Two TO-220 devices on a circuit board give off 8 W and 1 W without pause, and this part must pass that to still air inside a slotted instrument case, in a room of up to 40 °C, with a rise of no more than 35 K. Both devices are screwed to one upright face with M3, 18 mm above the board and 20 mm either side of its centre line, with 4.9 mm of thread length beyond their tabs and pad. From that face there are 28 mm back to the case wall and 69 mm up to the lid; the board is cut away from 8 mm behind the face, over a length of 96 mm, and M3 screws come up through it 3 mm behind the face, 35 mm either side of centre. The build is 2,000 a year.

Still air needs area and upright channels. I take an aluminium profile with a 5 mm base and ten 2.5 mm fins at 10 mm pitch, sawn 55 mm long and stood on end so that air rises from the cut-out in the board through the 7.5 mm gaps. It is 92.5 mm wide and 24 mm deep, which leaves about 4 mm to the wall.

The surface comes to about 0.030 m². Shedding 9 W at a 30 K rise asks for 9 / (0.030 x 30) = 10 W/m²K, which is hopeful for free air and radiation together, so the rise is to be tested. A plain plate of this size has a third of the area.

The device holes fall between fins, so a drill passes straight through the base. The foot holes fall on fin roots, where there is metal all round an M3 thread; they are tapped 8 mm deep. Black anodising helps the surface radiate.

The part in FreeCAD (millimetres):

```python
"""Heat sink."""

import FreeCAD as App
import Part
from FreeCAD import Vector

SINK_H = 55
SINK_BASE = 5
SINK_D = 24
FIN = 2.5
FIN_PITCH = 10
FINS = 10
SINK_FEET, SINK_TAP, SINK_DRILL = [(-3, -35), (-3, 35)], 8, 10
DEVICES = (-20, 20)
DEVICE_Z = 18

width = (FINS - 1) * FIN_PITCH + FIN
base = Part.makeBox(SINK_BASE, width, SINK_H, Vector(-SINK_BASE, -width / 2, 0))
fins = [
    Part.makeBox(SINK_D, FIN, SINK_H, Vector(-SINK_D, -width / 2 + i * FIN_PITCH, 0))
    for i in range(FINS)
]
sink = base.multiFuse(fins).removeSplitter()
sink = sink.makeFillet(1, [e for e in sink.Edges if abs(e.Length - SINK_H) < 1e-4])

holes = [
    Part.makeCylinder(3 / 2, SINK_BASE, Vector(-SINK_BASE, y, DEVICE_Z), Vector(1, 0, 0))
    for y in DEVICES
]
for x, y in SINK_FEET:
    holes.append(Part.makeCylinder(3 / 2, SINK_TAP, Vector(x, y, 0)))
    holes.append(Part.makeCylinder(2.5 / 2, SINK_DRILL, Vector(x, y, 0)))
for hole in holes:
    sink = sink.cut(hole)

result = sink
Part.show(result)
```
